- Couples a servo's output gear to the shaft of its position sensor. Any play here becomes hunting at the arm, so none is allowed.
- Gear side: a blind pocket in brass, 5.0 x 4.0 mm, corner radius 1.1, 2.0 deep, open downward.
- Sensor side: a 3.0 mm shaft with two flats 2.0 mm apart, parallel to the pocket's long sides. It rises from below and reaches 1.8 mm into the pocket.
- The two axes can be slightly out of line.
- Load: only the sensor's friction.
- The shaft is pushed in blind during assembly.
- 100,000 a year, -20 to 60 C, some grease.

No play means tight on both sides, and something has to give so that tolerances don't crack it or load the sensor. Unfilled PA6, injection moulded, is soft enough.

The outside is 5.04 x 4.04 mm, 0.04 tight in the pocket. The window is 1.97 mm wide, 0.03 tight on the flats. It is 3.2 mm long, so the round sides of the shaft have 0.1 mm at each end for misalignment along the flats.

If the cheeks beside the flats were backed by brass, they could not spring. Each is therefore relieved outside over 2.4 mm, which leaves 0.15 mm to the pocket wall behind a cheek about 0.87 mm thick.

The key fills the pocket's 2.0 mm depth. It has a 0.3 mm chamfer on the outer top edge, to enter the pocket, and another round the window's lower mouth, to find the shaft.

The model, in OpenSCAD:

```openscad
// Potentiometer key. Tight in the output gear and on the potentiometer's flats, so that the feedback has no play.

$fn = 96;
eps = 0.01;

LEAD_IN = 0.3;

// pocket of the nylon key that drives the potentiometer
KEY_L = 5.0;
KEY_W = 4.0;
KEY_R = 1.1;
KEY_H = 2.0;

KEY_PRESS = 0.04;  // of the key in its pocket
KEY_GRIP = 0.03;   // on the potentiometer's flats

KEY_WINDOW_L = 3.2;
KEY_RELIEF = [2.4, 0.15];  // the key's cheeks are relieved outside, so that they spring
POT_FLATS = 2.0;

// rounded block with a lead-in around its top
module body() {
    r = KEY_R + KEY_PRESS / 2;
    hull()
        for (x = [-1, 1], y = [-1, 1])
            translate([x * (KEY_L / 2 - KEY_R), y * (KEY_W / 2 - KEY_R), 0]) {
                cylinder(r = r, h = KEY_H - LEAD_IN);
                cylinder(r = r - LEAD_IN, h = KEY_H);
            }
}

// window for the potentiometer's flats, with a lead-in at the bottom
module window() {
    size = [KEY_WINDOW_L, POT_FLATS - KEY_GRIP];
    low = [for (s = size) s + 2 * (LEAD_IN + eps)];
    high = [for (s = size) s - 2 * eps];

    translate([0, 0, -eps])
        linear_extrude(KEY_H + 2 * eps)
            square(size, center = true);
    translate([0, 0, -eps])
        linear_extrude(LEAD_IN + 2 * eps, scale = [high[0] / low[0], high[1] / low[1]])
            square(low, center = true);
}

module reliefs() {
    for (y = [-1, 1])
        translate([0, y * KEY_W / 2, KEY_H / 2])
            cube([KEY_RELIEF[0], 2 * KEY_RELIEF[1], KEY_H + 2 * eps], center = true);
}

difference() {
    body();
    window();
    reliefs();
}
```
